We need the encoder-end housing of a servo motor. Datum: front seam and axis; top is 90° from behind.

- Frame: 80 square, bore 75, corners notched to 26.6 mm from both centre planes, so that a key reaches the M6 mounting screws (90 circle, 45°) from behind; 2 mm dowel 4 proud at radius 40.5, 23°.
- Coil ends: 70.8 across, reaching 9 mm.
- Bearing 15 x 35 x 11, its rear face at 27 mm; loads 141 N across, 228 N rearward. A plate clamps it: four M2.5, 43 circle, 45°. A sleeve and a 21.5 circlip enter from behind.
- Back face, 31.5 mm: sealed cover, four M2.5 likewise; reading head, two M2 at radius 15.5, 0° and 180°, and two 2 mm dowels at 15.8, -62° and -118°.
- Four M4 screws, 82 circle from 59°, heads seated at 26.5 mm.
- Earth screw M3: radius 30, 180°.
- Top: a 9 mm sleeve with soldered cores at 10.5 mm; a sealed cap across the seam, 21.6 wide and reaching 16.7 mm, on a flat 40 mm above the axis; cap screws M2 at 8 mm, 7.8 either side.

IP55; 20,000 a year.

Ribs, bosses and a hollow inside call for a die casting. It is A380 with 0.9° of draft outside; seats, spigot and faces are machined afterwards.

The bearing seat is 35.01 across and 10.8 deep. An 11 mm ring therefore stands 0.2 out, and the clamping plate bears on the ring before it reaches the metal. The 24 mm hole behind lets the sleeve and the circlip through.

Plate and cover screws share four bosses, 15.3 long. Each thread is blind: two drillings of 6.7 leave 1.9 mm between them, so no screw hole leads past the cover's seal.

The cores are already soldered when the housing goes on. A round hole could not pass over them, so the port is a 9 mm slot open to the seam. The body screws' heads sit in counterbores 5 deep. Notches at the seam take a lever when the motor is opened.

The model, in CadQuery:

```python
"""Rear housing. z = 0 is the front seam; z runs rearward and y up.
Sizes named _X count from the motor's mounting face, 61 mm ahead of the seam."""

import math
import cadquery as cq

WIDTH = 80
HALF = WIDTH / 2
FLUTE = 26.6  # from the centre planes to the walls of the corner flutes
HOUSING_FLUTE_R = 6.5
LOBE_R = 2.5
HOUSING_X = 61
BACK_X = 92.5
HOUSING_L = BACK_X - HOUSING_X
HOUSING_DRAFT = 0.9
FRAME_BORE = 75
PRY_W, PRY_GAP, PRY_DEPTH = 5, 1, 1  # notches in the front seam, for levering the housing off
SPIGOT_D = FRAME_BORE - 0.05  # f7
SPIGOT_L = 2
STOCK = 0.5
LEAD_IN, EDGE_BREAK = 0.5, 0.3
TIE_PCD, TIE_ANGLE = 82, 59  # body screws, M4
TIE_HOLE = 4.5
TIE_SEAT_D, TIE_SEAT_DEPTH = 7.5, 5
DOWEL_ANGLE = 23
DOWEL_FREE = 2.1
DOWEL_DEPTH = 4.5
REAR_BEARING = (15, 21.4, 35, 11)  # 6202, fixed
REAR_BEARING_X = 77
SEAT_PLAY = 0.01  # H6 bearing seat, on the diameter
NIP, HUB_FACE_R = 0.2, 34.2  # the rear bearing stands out of its faced hub, 0.08 at its least width, and the retainer springs over it
REAR_HUB_X = REAR_BEARING_X + NIP
REAR_HUB_Z, REAR_SHOULDER_Z = REAR_HUB_X - HOUSING_X, REAR_BEARING_X + REAR_BEARING[3] - HOUSING_X
BOSS_THREAD_L, CAP_THREAD_L = 6, 3.3  # blind, so that no screw hole leads past a seal
REAR_HUB_R, REAR_HOLE, REAR_WALL, REAR_ROOM_R, LOBE_CORE_L = 20.3, 24, 3, 36.4, 26
EARTH_R, EARTH_D, EARTH_DEPTH = 30, 3, 7  # earth boss
PORT_X = 71.5
PORT_D = 9
PORT_DEPTH = 5.5
POST_R = 15.5
REST_R = 15.8
REST_ANGLE = 28
HEAD_DOWEL_FREE = 2.02
COVER_PCD = 43
COVER_SCREW_D = 2.5
CAP_SCREW_D = 2
POWER_PLAN = [(-15.6, 7.8), (-11, 10.8), (12, 10.8), (16.7, 7.6)]
POWER_SCREW_AT, POWER_SCREW_Y = 8, 7.8
SEMS = {2: (0.4, (4.3, 0.4), (3.9, 0.5), (3.5, 1.3)), 2.5: (0.45, (5.2, 0.5), (4.8, 0.6), (4.5, 1.7)), 3: (0.5, (6, 0.5), (5.5, 0.7), (5.5, 2))}


def polar(radius, angle):
    return radius * math.cos(math.radians(angle)), radius * math.sin(math.radians(angle))


def four(diameter, angle):
    return [polar(diameter / 2, angle + 90 * k) for k in range(4)]


def both_sides(half):
    """A whole outline, anticlockwise, from its half on the +y side."""
    return [(x, -y) for x, y in half] + half[::-1]


def revolved(points):
    """A profile of (radius, z), revolved."""
    return cq.Workplane("XZ").polyline(points).close().revolve(360, (0, 0), (0, 1))


def fluted(half, flute, root_r, lobe_r):
    """A square with a rounded notch in each corner."""
    corners = [(half, -flute), (half, flute), (flute, flute), (flute, half), (-flute, half), (-flute, flute),
               (-half, flute), (-half, -flute), (-flute, -flute), (-flute, -half), (flute, -half), (flute, -flute)]
    inner = flute + 0.1
    return (
        cq.Sketch()
        .polygon([*corners, corners[0]])
        .vertices(">X or <X or >Y or <Y")
        .fillet(lobe_r)
        .reset()
        .vertices(cq.selectors.BoxSelector((-inner, -inner, -1), (inner, inner, 1)))
        .fillet(root_r)
        .reset()
    )


def drilled_depth(d, thread_l):
    return thread_l + 1.6 * SEMS[d][0]


def blind_thread(plane, points, d, length):
    """Threaded holes that run along the plane's normal."""
    thread = cq.Workplane(plane).pushPoints(points).circle(d / 2).extrude(length)
    drill = cq.Workplane(plane).pushPoints(points).circle((d - SEMS[d][0]) / 2).extrude(drilled_depth(d, length))
    return thread.union(drill)


def pry_notches(z, height):
    """One on each side of a casting, from the cast face of its seam."""
    return (
        cq.Workplane("XY", origin=(0, 0, z))
        .pushPoints([(-HALF, 0), (HALF, 0)])
        .rect(2 * PRY_DEPTH, PRY_W)
        .extrude(height, taper=5)
        .edges("not (|X or |Y)")
        .fillet(0.4)
    )


def rib(radius, angle, boss_r, length, width, hub, floor):
    """A screw boss with a rib out to the wall, both drafted from the floor."""
    lean = (floor - hub) * math.tan(math.radians(2.7))
    boss = cq.Workplane(obj=cq.Solid.makeCone(boss_r - lean, boss_r, floor - hub, cq.Vector(radius, 0, hub), cq.Vector(0, 0, 1)))
    arm = (
        cq.Workplane("YZ", origin=(radius, 0, 0))
        .polyline([(lean - width / 2, hub), (width / 2 - lean, hub), (width / 2, floor), (-width / 2, floor)])
        .close()
        .extrude(length)
    )
    return (
        boss.union(arm)
        .edges(cq.selectors.BoxSelector((radius + 2, -3, hub + 1), (radius + 5, 3, floor - 1)))
        .fillet(1)
        .rotate((0, 0, 0), (0, 0, 1), angle)
    )


TIES = four(TIE_PCD, TIE_ANGLE)
COVER_SCREWS = four(COVER_PCD, 45)
DOWEL = polar(TIE_PCD / 2 - 0.5, DOWEL_ANGLE)
LOBES = four(TIE_PCD, 90 - TIE_ANGLE)
EARTH = (-EARTH_R, 0)
POSTS = [(POST_R, 0), (-POST_R, 0)]
RESTS = [polar(REST_R, -90 + side * REST_ANGLE) for side in (-1, 1)]
POWER_SCREWS = [(end * POWER_SCREW_AT, side * POWER_SCREW_Y) for end in (-1, 1) for side in (-1, 1)]


def housing_casting():
    floor, hub = HOUSING_L - REAR_WALL, REAR_HUB_Z - STOCK
    # under the power cap
    pad = (
        cq.Workplane("ZX", origin=(0, HALF - 1, 0))
        .polyline(both_sides([(-STOCK, POWER_PLAN[2][1] + 0.4), *POWER_PLAN[2:]]))
        .close()
        .extrude(1)
    )
    room = (
        revolved([(0, -6), (REAR_ROOM_R + 0.1, -6), (REAR_ROOM_R - 0.7, floor), (REAR_HUB_R + 0.6, floor), (REAR_HUB_R, hub), (0, hub)])
        .faces(">Z")
        .edges()
        .fillet(1.5)
    )
    # ribs with the bosses of the retainer's, the cover's and the earth screws
    for k in range(4):
        room = room.cut(rib(COVER_PCD / 2, 45 + 90 * k, 3.8, 17, 3.4, hub, floor))
    room = room.cut(rib(EARTH_R, 180, 4, 8, 4, hub, floor))

    casting = (
        cq.Workplane("XY", origin=(0, 0, -STOCK))
        .placeSketch(fluted(HALF, FLUTE, HOUSING_FLUTE_R, LOBE_R))
        .extrude(HOUSING_L + 2 * STOCK, taper=HOUSING_DRAFT)
        .faces(">Z")
        .edges()
        .chamfer(STOCK + EDGE_BREAK)  # deeper than the stock, so that the faced back keeps a broken edge
    )
    spigot = cq.Workplane("XY", origin=(0, 0, -SPIGOT_L)).circle(SPIGOT_D / 2 + STOCK).extrude(SPIGOT_L)
    casting = casting.union(spigot).union(pad).cut(room).cut(pry_notches(-STOCK, PRY_GAP + STOCK))
    # the plain lobes are cored out
    for x, y in LOBES:
        core = cq.Solid.makeCone(2.7, 1.85, LOBE_CORE_L, cq.Vector(x, y, -STOCK), cq.Vector(0, 0, 1))
        casting = casting.cut(cq.Workplane(obj=core))
    return casting


spigot, seat, hole = SPIGOT_D / 2, (REAR_BEARING[2] + SEAT_PLAY) / 2, REAR_HOLE / 2
back = cq.Workplane("XY", origin=(0, 0, HOUSING_L))

housing = (
    housing_casting()
    .cut(back.rect(2 * WIDTH, 2 * WIDTH).extrude(2 * STOCK))
    .cut(revolved([(spigot - LEAD_IN, -SPIGOT_L), (WIDTH, -SPIGOT_L), (WIDTH, 0), (spigot, 0), (spigot, LEAD_IN - SPIGOT_L)]))
    .cut(revolved([(0, 0), (HUB_FACE_R, 0), (HUB_FACE_R, REAR_HUB_Z), (seat + LEAD_IN, REAR_HUB_Z), (seat, REAR_HUB_Z + LEAD_IN), (seat, REAR_SHOULDER_Z),
                   (hole, REAR_SHOULDER_Z), (hole, HOUSING_L), (0, HOUSING_L)]))
)
housing = housing.copyWorkplane(back).pushPoints(TIES).cboreHole(TIE_HOLE, TIE_SEAT_D, TIE_SEAT_DEPTH)

hub_face = cq.Plane(origin=(0, 0, REAR_HUB_Z), xDir=(1, 0, 0), normal=(0, 0, 1))
back_face = cq.Plane(origin=(0, 0, HOUSING_L), xDir=(1, 0, 0), normal=(0, 0, -1))
for face in (hub_face, back_face):
    housing = housing.cut(blind_thread(face, COVER_SCREWS, COVER_SCREW_D, BOSS_THREAD_L))

housing = housing.copyWorkplane(back).pushPoints(POSTS).hole(CAP_SCREW_D)
housing = housing.copyWorkplane(back).pushPoints(RESTS).hole(HEAD_DOWEL_FREE)
housing = housing.cut(blind_thread(hub_face, [EARTH], EARTH_D, EARTH_DEPTH))
housing = housing.cut(cq.Workplane("XY").pushPoints([DOWEL]).circle(DOWEL_FREE / 2).extrude(DOWEL_DEPTH))

pad_face = cq.Plane(origin=(0, HALF, 0), xDir=(1, 0, 0), normal=(0, -1, 0))
housing = housing.cut(blind_thread(pad_face, [(y, x) for x, y in POWER_SCREWS if x > 0], CAP_SCREW_D, CAP_THREAD_L))
port = (
    cq.Workplane("ZX", origin=(0, HALF - PORT_DEPTH, 0))
    .slot2D(2 * (PORT_X - HOUSING_X) + PORT_D, PORT_D)
    .extrude(PORT_DEPTH)
)
housing = housing.cut(port)

result = housing
```
